Nine flat discs on one shaft form the rotor of a breath-driven turbine; air drags them round as it spirals in between them. The shaft is 4.98 mm across with a flat 2 mm from its axis. Steel shims, 10 mm outside and 0.2 mm thick, separate the discs, and the end flanges have four 5 mm air holes on a 15.4 mm circle, the first 30° from the flat's direction. The chamber is 60 mm across and 10.4 mm high, and the air jet enters centred at 27 mm radius, 5.4 mm wide. Together the discs give up to 3.4 N mm. They run at 2,500 rpm under load and may reach some 9,000 rpm without it. They get wet and are taken out for washing. With nine in each product, 180 a year are needed.

Flat sheet cut by laser gives 180 equal discs a year without tooling. PET is light, so the rotor starts quickly, and water does not harm it.

The diameter is 50 mm, which leaves a 5 mm ring to the chamber wall for the jet. Thickness is 0.8 mm: nine discs and eight shims make 8.8 mm. Sheet that is 8% too thick adds 0.6 mm and still leaves 1 mm of the chamber free in all.

Four 5 mm holes at 7.7 mm radius, on the same circle as those in the flanges, carry the air out. Their inner edge is at 5.2 mm, just outside the 5 mm radius of the shims, so the shims leave them open.

The centre hole is 5.2 mm with a flat at 2.1 mm. That 0.1 mm of play lets the discs slide off for washing, while the flat keeps the air holes in line. The first hole is 45° from the flat's direction, so the four lie evenly about the flat and either face may go up. At the flanges' 30°, a disc turned over would have its holes 30° out of line, which is 4 mm at their circle, and would leave only about a ninth of each 5 mm hole open. The flanges' designer is asked to move the first hole from 30° to 45° in both flanges too; left at 30°, they would cover half of each hole in the discs next to them. At 9,000 rpm the rim moves at 24 m/s and the nominal stress stays below 1 MPa.

The model, in OpenSCAD:

```openscad
// Disc.

$fn = 96;

port_angle = 45; // from the flat's direction: either face may go up; the flanges, still at 30, must move to 45 too
disc_d = 50;
disc_t = 0.8;
disc_port_d = 5;
disc_port_r = 7.7;
disc_seat = 5;
disc_flat = 2;
disc_play = 0.1;
eps = 0.01;

// A round hole with a flat on X.
module keyed_hole(d, flat) {
    difference() {
        circle(d = d);
        translate([flat, -d / 2]) square(d);
    }
}

module disc() {
    difference() {
        cylinder(d = disc_d, h = disc_t);
        translate([0, 0, -eps])
            linear_extrude(disc_t + 2 * eps) {
                keyed_hole(disc_seat + 2 * disc_play, disc_flat + disc_play);
                for (k = [0:3])
                    rotate(port_angle + 90 * k)
                        translate([disc_port_r, 0]) circle(d = disc_port_d);
            }
    }
}

disc();
```
